Seven hinge lines on a satellite spring open once in orbit, and one hinge of each must then lock by itself, without play. From the hinge's axis, the fixed leaf's flat underside lies 37.5 below and has two M4 threads, 48 back and 10 apart. The moving leaf, 20 wide and flush with that underside when open, swings in with a tooth 10 wide and 2 high that spans from 4 behind the axis to 4 ahead at its tip; its front flank slopes out 7° toward the root. The tooth may push the latch aside with only a few newtons, and on rebound it pulls forward with 1.3 kN. Seven are made a year.

A flat leaf spring can be latch and spring in one. Mine is 0.6 mm spring steel, 20 wide and 72 long, screwed to the fixed leaf, with a window near its free end that drops over the tooth. Bending it 2 mm aside at about 52 from the screws takes some 3 N.

The window's front edge lies 4.12 ahead of the axis, so it meets the sloping flank halfway up, 1 mm short of the root. The spring keeps pressing it up the slope, which takes out the play, and at 7° the slope is too shallow to slide back. Behind the tooth 1 mm stays free, and 0.7 at each side.

On rebound the two strips beside the window carry 1.3 kN over 5.2 mm², about 250 MPa, modest for hard 301. The screws must hold that pull by friction: their 4.5 holes would let the leaf slip 0.25, and the slope can take up only another 0.12. Two M4 of class 8.8 clamp with 8 kN, which at a friction of 0.15 holds 1.2 kN, too little. So they must be class 12.9, tightened to 5 N m: 14 kN, which holds 2.1 kN. The leaf is laser-cut flat and passivated.

The part in FreeCAD (millimetres):

```python
"""Hinge latch. y runs ahead from under the hinge's axis; z = 0 is the outer face, 38.1 below that axis. Drawn flat; as it sits, the wedge holds it 1 aside. That place is set in its screw holes."""

import math
import FreeCAD as App
import Part
from FreeCAD import Vector

CLEARANCE = {3: 3.4, 4: 4.5, 5: 5.5, 6: 6.6, 8: 9, 10: 11}
TANG_HALF = 10
TOOTH = (10, 8, 2)
WEDGE = 7
LATCH_T = 0.6
LATCH_RISE = 1


def tand(degrees):
    return math.tan(math.radians(degrees))


def both(size):
    return -size, size


LATCH_SCREWS = [Vector(x, -48, 0) for x in both(5)]


def hole(d, depth, *seats):
    return [Part.makeCylinder(d / 2, depth, seat) for seat in seats]


def span(x0, x1, y0, y1, radius=0):
    """A plate between two x and two y."""
    plate = Part.makeBox(x1 - x0, y1 - y0, LATCH_T, Vector(x0, y0, 0))
    if radius:
        corners = [e for e in plate.Edges if e.BoundBox.ZLength > LATCH_T / 2]
        plate = plate.makeFillet(radius, corners)
    return plate


def wedge_y(depth):
    """The tooth's flank, at a depth under its root."""
    return TOOTH[1] / 2 + (TOOTH[2] - depth) * tand(WEDGE)


leaf = span(-TANG_HALF, TANG_HALF, -54, 18, 2)
leaf = leaf.cut(span(-TOOTH[0] / 2 - 0.7, TOOTH[0] / 2 + 0.7, -TOOTH[1] / 2 - 1, wedge_y(LATCH_RISE)))
leaf = leaf.cut(hole(CLEARANCE[4], LATCH_T, *LATCH_SCREWS))

result = leaf
Part.show(result)
```
